A robot's wiring runs through the middle of each wrist joint and twists by up to 270° either way. This part holds the wires at the turning end, so that the twist stays in the joint.

- It sits on the floor of a pocket in the output flange, 37 mm across and 8.5 mm deep.
- Six M3 class 12.9 cap screws clamp the flange on a 20 mm circle, at 30° and every 60° on. They may pass through this part.
- The wires come out of an 8.8 mm lined bore on the axis, as two bundles of 3.2 and 2 mm; in the last joint there is only one, of 2 mm.
- A nylon tie, 2.5 mm wide and good for 80 N, holds them.
- The same part serves three joints, in which the wires must leave at 0, 90 and 180°.
- Nothing may chafe the wires.
- 600 a year are needed.

The flange screws already surround the wires, so the anchor is a 2 mm disc under their heads with a nose for the tie. It needs no screws of its own.

An M3 screw at about 4 kN presses its head on 14.7 mm² with 270 MPa. That is near the yield of common aluminium, so the part is turned from quenched and tempered 42CrMo4, then milled and tumbled smooth. The 27 mm disc spreads the load over the flange.

Six holes would only allow steps of 60°. Twelve, every 30°, give the quarter turns.

The bore narrows from 8.8 to 7 mm through the disc and leads the bundles into the nose. The nose is cut back to a shallow saddle on one side of the axis, so the tie bears on the wires and not on a closed tube. A groove 2.8 mm wide keeps the tie from sliding off.

The part in OpenSCAD (millimetres):

```openscad
// Small harness anchor. Its disc lies on the pocket's floor, at z = -1.5, and its nose points down, along -Z.

$fn = 96;
eps = 0.01;

EDGE = 0.3;   // lead-in on turned corners
CLEAR = 3.4;
HEAD = 5.5;   // ISO 4762
NECK_END = 2.5;
TUBE_D = 12;
TUBE_WALL = 1;
BUSH_WALL = 0.5;
BUSH_PLAY = 0.2;

ANCHOR_T = 2;
ANCHOR_BORE = 7;
ANCHOR_D = 9.6;
ANCHOR_SADDLE = 2.3;
ANCHOR_CUT = 0.5;
ANCHOR_TIE = 3;
ANCHOR_END = 5.3;

TIE_R = 4.3;
TIE_W = 2.5;
TIE_PLAY = 0.3;

hub_r = 10;
hub_screws = 6;
web = 4;
anchor_holes = 12;

floor_z = NECK_END - web;
disc_z = floor_z - ANCHOR_T;

// Its disc spreads the screws' heads over the flange, and its nose takes the tie.
module anchor_section() {
    r = hub_r + (HEAD + 1.5) / 2;
    end = disc_z - ANCHOR_END;
    mouth = TUBE_D - BUSH_PLAY - 2 * (TUBE_WALL + BUSH_WALL);
    nose_r = ANCHOR_D / 2;
    bore_r = ANCHOR_BORE / 2;

    polygon([
        [mouth / 2, floor_z],
        [bore_r, disc_z],
        [bore_r, end + EDGE],
        [bore_r + EDGE, end],
        [nose_r - EDGE, end],
        [nose_r, end + EDGE],
        [nose_r, disc_z],
        [r - EDGE, disc_z],
        [r, disc_z + EDGE],
        [r, floor_z - EDGE],
        [r - EDGE, floor_z]
    ]);
}

module tie_groove() {
    w = TIE_W + TIE_PLAY;
    translate([TIE_R, disc_z - ANCHOR_TIE - w / 2])
        square([ANCHOR_D / 2 - TIE_R + 0.5, w]);
}

// Its holes let it be clocked by quarter turns.
module anchor_screw_holes() {
    for (k = [0 : anchor_holes - 1])
        rotate([0, 0, 180 / hub_screws + k * 360 / anchor_holes])
            translate([hub_r, 0, disc_z - eps])
                cylinder(d = CLEAR, h = ANCHOR_T + 2 * eps);
}

difference() {
    rotate_extrude()
        difference() {
            anchor_section();
            tie_groove();
        }
    translate([ANCHOR_SADDLE - ANCHOR_D, -ANCHOR_D, disc_z - ANCHOR_CUT - ANCHOR_END])
        cube([ANCHOR_D, 2 * ANCHOR_D, ANCHOR_END]);
    anchor_screw_holes();
}
```
